The side brush of a robot vacuum sweeps dirt out of corners to a radius of 70 mm, and its centre is the part to design. Bought nylon tufts, 4 x 3 mm in section and fused at the root, go into it. Heights are from the floor. The drive is a 5 mm square, its corners rounded by 0.6 mm, from 8.7 to 12.1 mm, with a 2.2 mm screw driven up its middle, whose head is 4.2 mm across. The belly is at 10 mm and has a 31 mm round pocket, free up to 12.1 mm. Stay at least 5 mm above the floor, and slide over 10 mm door sills from any side. The brush turns at 170 rpm and can jam at 0.12 N m. Customers replace it when worn. Yearly need is 200,000.

Tufts that are merely pushed in would pull out, so the hub is moulded over their roots. I take polypropylene, which is tough. But it doesn't bond to nylon, and little more than shrinkage would hold smooth roots. So the tufts are ordered with their first 4 mm fused and a 1.5 mm hole through the 3 mm thickness, 2.5 mm from the end. The plastic that fills it holds about 2 x 1.77 mm² x 15 MPa = 53 N in shear. Three tufts stand 120 degrees apart. They leave through the sloping underside, so they are gripped over 8.3 mm on top but only 5.5 mm below. They droop 15 degrees, so that free they would reach about 9 mm below the floor, and the floor bends them flat.

The hub is 30 mm across, partly sunk in the pocket. Its underside slopes from a 15 mm sole at 5.5 mm up to the full width at 9.8 mm, so a sill with a slightly rounded edge slides under it and lifts the robot.

A 5.1 mm square socket, 3.4 mm deep, takes the drive. The drive's flats are 3.8 mm wide between its rounded corners. At 0.12 N m, once bedded in, the socket's flanks see about 3 x 120 / (3.4 x 3.8²) = 7.3 MPa at the ends of these flats; polypropylene yields at about 30 MPa. The screw's head sinks into a 5 mm recess. From above, the hub is hollowed to a 1.5 mm shell, with solid plastic left only round the socket and the tufts.

The model, in build123d:

```python
"""Brush hub."""

from functools import cache
from math import cos, radians, sin
from build123d import *

ADD, CUT, KEEP = Mode.ADD, Mode.SUBTRACT, Mode.INTERSECT


def polar(r, angle, centre=(0, 0)):
    return (centre[0] + r * cos(radians(angle)), centre[1] + r * sin(radians(angle)))


DRAFT, FINE = 1, 0.6  # degrees: walls; ribs, bosses and deep skirts
SMALL_CLEAR = 2.5
BRUSH_R = 70
BRUSH_ARMS = 3
TUFT, TUFT_ROOT, TUFT_Z, TUFT_HELD, DROOP = (4, 3), 5, 9.8, 9, 15  # free, the bristles reach 9 past the floor, which bends them
TUFT_HOLE = (1.5, 2.5)  # diameter, distance from the root's end; the hub's plastic fills it and locks the tuft
HUB_D, HUB_SOLE, HUB_Z, HUB_RIM_Z, HUB_NOTCH, SQUARE = 30, 15, (5.5, 8.7, 12.1), 9.8, 13.4, 5


def rect(x0, x1, y0, y1, r=0):
    with BuildSketch() as s:
        with Locations(((x0 + x1) / 2, (y0 + y1) / 2)):
            Rectangle(abs(x1 - x0), abs(y1 - y0))
        if r:
            fillet(s.vertices(), r)
    return s.sketch


def pad(length, width, r=0, at=(0, 0)):
    return rect(at[0] - length / 2, at[0] + length / 2, at[1] - width / 2, at[1] + width / 2, r)


def outline(points, r=0):
    with BuildSketch() as s:
        Polygon(*points, align=None)
        if r:
            fillet(s.vertices(), r)
    return s.sketch


def discs(d, *spots):
    with BuildSketch() as s:
        with Locations(*(spots or [(0, 0)])):
            Circle(d / 2)
    return s.sketch


def sketch(*added, less=(), within=None):
    with BuildSketch() as s:
        add(added)
        for shape in less:
            add(shape, mode=CUT)
        if within:
            add(within, mode=KEEP)
    return s.sketch


def prism(shape, z0, z1, taper=0, mode=ADD, on=Plane.XY):
    """Extrudes a sketch from z0 to z1, drafted so that it narrows toward z1."""
    way = (0, 0, 1 if z1 > z0 else -1)
    with BuildPart() as p:
        extrude(Pos(0, 0, z0) * shape, abs(z1 - z0), dir=way)
    solids = p.solids()
    if taper:
        solids = [s.draft([f for f in s.faces() if f.bounding_box().size.Z > 0.01], Plane((0, 0, z0), z_dir=way), taper) for s in solids]
    return add([on * s for s in solids], mode=mode)


def holes(spots, d, z0, z1, on=Plane.XY):
    return prism(discs(d, *spots), z0, z1, 0, CUT, on)


def turned(profile, mode=ADD, at=(0, 0)):
    """Revolves a profile of (radius, height) points about an upright axis."""
    with BuildPart() as p:
        revolve(Plane.XZ * outline(profile), Axis.Z)
    return add(Pos(*at) * Rot(0, 0, 90) * p.part, mode=mode)


def tuft_place(k):
    return Rot(0, 0, k * 360 / BRUSH_ARMS) * Pos(TUFT_ROOT, 0, TUFT_Z) * Rot(0, DROOP, 0)


def tuft_runs():
    """The radius on which the floor bends a tuft level, and the length that then lies on it."""
    droop = radians(DROOP)
    bend = (TUFT_Z - TUFT_HELD * sin(droop) - TUFT[1] / 2) / (1 - cos(droop))
    return bend, BRUSH_R - TUFT_ROOT - TUFT_HELD * cos(droop) - bend * sin(droop)


@cache
def make_bristle_tuft():
    """Straight when free; drawn as the floor bends it."""
    bend, lying = tuft_runs()
    with BuildPart() as p:
        with BuildLine(Plane.XZ):
            Line((0, 0), (TUFT_HELD, 0))
            JernArc((TUFT_HELD, 0), (1, 0), bend, DROOP)
            PolarLine(polar(bend, DROOP - 90, (TUFT_HELD, bend)), lying, DROOP)
        with BuildSketch(Plane.YZ):
            Rectangle(*TUFT)
        sweep()
        holes([(TUFT_HOLE[1], 0)], TUFT_HOLE[0], -TUFT[1], TUFT[1])
    return p.part


def hub_dish(inset):
    """The hub's domed underside, which rides over a sill, or the surface that lies inset above it."""
    low, _, top = HUB_Z
    return [(0, low + inset), (HUB_SOLE / 2 - 0.3 * inset, low + inset), (HUB_D / 2 - inset, HUB_RIM_Z + 0.6 * inset), (HUB_D / 2 - inset, top), (0, top)]


@cache
def make_brush_hub():
    """Moulded over the roots of its three tufts; its top third lies in the belly's pocket."""
    low, seat, top = HUB_Z
    turns = [Rot(0, 0, k * 360 / BRUSH_ARMS) for k in range(BRUSH_ARMS)]
    with BuildPart() as p:
        turned(hub_dish(0))
        with BuildPart(mode=CUT):
            turned(hub_dish(1.5))
            prism(sketch(discs(2 * SQUARE), *(turn * rect(0, HUB_D, -TUFT[0] / 2 - 1.2, TUFT[0] / 2 + 1.2) for turn in turns)), top, low, -DRAFT, CUT)
        prism(pad(SQUARE + 0.1, SQUARE + 0.1, 0.5), seat, top, -FINE, CUT)
        holes([(0, 0)], 5, low, seat - 1.2)
        holes([(0, 0)], SMALL_CLEAR, low, seat)
        prism(sketch(*(turn * rect(HUB_NOTCH, HUB_D, -TUFT[0] / 2, TUFT[0] / 2) for turn in turns)), seat - 1, top, 0, CUT)
        add([tuft_place(k) * make_bristle_tuft() for k in range(BRUSH_ARMS)], mode=CUT)
    return p.part


result = make_brush_hub()
```
